A tracked pool robot runs on two wheels a side; only the front ones are driven, with up to 6 N m, and each turns a brush too. From the wheel's inner gear face, z outward: a 17-tooth gear meshes from outside at 89 mm centres and a 23-tooth gear from inside at 42 mm, both module 2, 20 degrees, z 0 to 7. The wheel turns on a 26.5 mm plastic bush, slightly tapered, between stops at z −2 and 23. The track's inside radius is 77.5 mm; its teeth are 4.4 high, 46 to a turn, from z 12 to 35.5. An outer cover seats at z 31 on three 2.9 mm screws at radius 25. Each wheel carries up to 50 N, wet and unlubricated. Yearly need: 80,000.

Front and rear wheels differ only in the gears, so one moulding for all four saves a mould; the rear ones simply don't use their gear teeth. Acetal runs wet without grease and makes good gear teeth.

The gear ring has 72 teeth outside and 65 inside, which the two centre distances fix. At 6 N m the outer teeth carry 83 N, about 14 MPa at the root. Only 2 mm remain between the two sets of roots, so a 3 mm web backs the ring along one side.

That web ends in a flange of 77.3 mm radius, which keeps the track's teeth from walking inward. Beyond it lies the rim with 46 teeth. Six ribs tie the rim to the hub, three bosses take the cover, and six 18 mm holes let the water out. The bore has about 0.3 mm of play on the bush.

CAD program (FreeCAD, mm):

```python
"""Wheel. One moulding serves all four places: the front ones use its ring of outer and inner teeth."""

import math
import FreeCAD as App
import Part
from FreeCAD import Vector

DRAFT = 0.6
SMALL = 2.9
WEB_ROOT = 1.2
PILOT = 0.8
TRACK_R = 77.5
RIM_TEETH, RIM_TOOTH, TEETH_X = 46, 4.5, (196, 219.5)  # TEETH_X: where the track's teeth lie, measured out from the robot's middle
HUB_X = 179
BUSH_D = 26.5
STUB_L = 28
COVER_X = 215
COVER_SCREW_R = 25
MODULE, PRESSURE, BACKLASH, GEAR_X, GEAR_W = 2, 20, 0.3, 184, 7
RING_Z = 72
INNER_Z = 65
SIDES = (1, -1)


def tan(degrees):
    return math.tan(math.radians(degrees))


def polar(radius, degrees, z=0):
    return Vector(radius * math.cos(math.radians(degrees)), radius * math.sin(math.radians(degrees)), z)


def turned(shape, degrees):
    return shape.rotated(Vector(0, 0, 0), Vector(0, 0, 1), degrees)


def cone(d, z0, z1, draft=DRAFT):
    """A round body, d across at z0, that narrows toward z1."""
    length = abs(z1 - z0)
    return Part.makeCone(d / 2, d / 2 - length * tan(draft), length, Vector(0, 0, z0), Vector(0, 0, z1 - z0))


def tube(d, bore, tip, root):
    """A boss or sleeve, d across at its tip; both its faces are drafted."""
    return cone(d, tip, root, -DRAFT).cut(cone(bore + 0.1, tip, root))


def boss(screw, tip, root):
    return tube(2.1 * screw, PILOT * screw, tip, root)


def rib(points, t, root):
    """An upright rib in the XZ plane, t thick at the height root and drafted away from it."""
    faces = []
    for side in SIDES:
        corners = [Vector(x, side * (t / 2 - abs(z - root) * tan(DRAFT)), z) for x, z in points]
        faces.append(Part.makePolygon(corners + corners[:1]))
    return Part.makeLoft(faces, True, True)


def involute_gear(teeth, z0, z1, tip=1, root=1.25, play=-BACKLASH / 2):
    """Involute teeth, one of them on +x. tip and root are in modules; play is added to each tooth's thickness."""
    pitch = MODULE * teeth / 2
    base, r1, r0 = pitch * math.cos(math.radians(PRESSURE)), pitch + tip * MODULE, pitch - root * MODULE

    def half(r):
        unwound = [math.tan(a) - a for a in (math.acos(base / pitch), math.acos(base / r))]
        return math.degrees((math.pi * MODULE / 2 + play) / (2 * pitch) + unwound[0] - unwound[1])

    radii, edges = (r0, 0.6 * r0 + 0.4 * r1, r1), []
    for k in range(teeth):
        angle = 360 * k / teeth
        rise = [polar(r, angle - half(r), z0) for r in radii]
        fall = [polar(r, angle + half(r), z0) for r in reversed(radii)]
        following = polar(r0, angle + 360 / teeth - half(r0), z0)
        edges.append(Part.Arc(*rise).toShape())
        edges.append(Part.LineSegment(rise[-1], fall[0]).toShape())
        edges.append(Part.Arc(*fall).toShape())
        edges.append(Part.LineSegment(fall[-1], following).toShape())
    return Part.Face(Part.Wire(edges)).extrude(Vector(0, 0, z1 - z0))


def rim(z, less):
    """The toothed rim that the track lies on."""
    root, tip = TRACK_R - RIM_TOOTH - 0.1 - less, TRACK_R + 0.1 - less
    corners = [(root, -2.1 + less), (tip, -1.35 + less), (tip, 1.35 - less), (root, 2.1 - less)]
    points = []
    for k in range(RIM_TEETH):
        turn = App.Rotation(Vector(0, 0, 1), 360 * k / RIM_TEETH)
        points += [turn.multVec(Vector(x, y, z)) for x, y in corners]
    return Part.makePolygon(points + points[:1])


web, end, hub = (GEAR_W + 1, GEAR_W + 4), TEETH_X[1] + 0.5 - GEAR_X, (HUB_X + 3.2 - GEAR_X, HUB_X + STUB_L - 0.4 - GEAR_X)
inside = 2 * (TRACK_R - RIM_TOOTH - 2.4)

wheel = involute_gear(RING_Z, 0, web[0])
wheel = wheel.cut(involute_gear(INNER_Z, 0, web[0], tip=1.25, root=0.8, play=BACKLASH / 2))
track_rim = Part.makeLoft([rim(web[0], 0), rim(end, (end - web[0]) * tan(DRAFT))], True, True)
flange = cone(2 * TRACK_R - 0.4, *web)  # this flange and the wheel cover keep the track's teeth between them
wheel = wheel.multiFuse([track_rim, flange]).removeSplitter()

# the seams of the pocket and the hub are turned to lie under a rib
pocket = cone(inside, end, web[1], 1)
pocket = pocket.makeFillet(1.5, [e for e in pocket.Edges if abs(e.CenterOfMass.z - web[1]) < 0.01])
wheel = wheel.cut(turned(pocket, 30))
hubs = [turned(cone(BUSH_D + 6, z0, z1), 30) for z0, z1 in zip(web, hub)]
wheel = wheel.multiFuse(hubs).removeSplitter()
hub_roots = [e for e in wheel.Edges if abs(e.Length - math.pi * (BUSH_D + 6)) < 0.01]
wheel = wheel.makeFillet(WEB_ROOT, hub_roots)

spoke = rib([(BUSH_D / 2, web[1]), (inside / 2 + 0.5, web[1]), (inside / 2 + 0.5, hub[1] - 2), (BUSH_D / 2, hub[1] - 2)], 2, web[1])
cover_boss = boss(SMALL, COVER_X - GEAR_X, web[1]).translated(Vector(COVER_SCREW_R, 0, 0))
added = [turned(spoke, 30 + 60 * k) for k in range(6)]
added += [turned(cover_boss, 120 * k) for k in range(3)]
wheel = wheel.multiFuse(added).removeSplitter()

# the water runs out here
for k in range(6):
    wheel = wheel.cut(Part.makeCylinder(9, web[1] - web[0], polar(46, 60 * k, web[0])))
wheel = wheel.cut(cone(BUSH_D + 0.3, *hub))

result = wheel.removeSplitter()
Part.show(result)
```
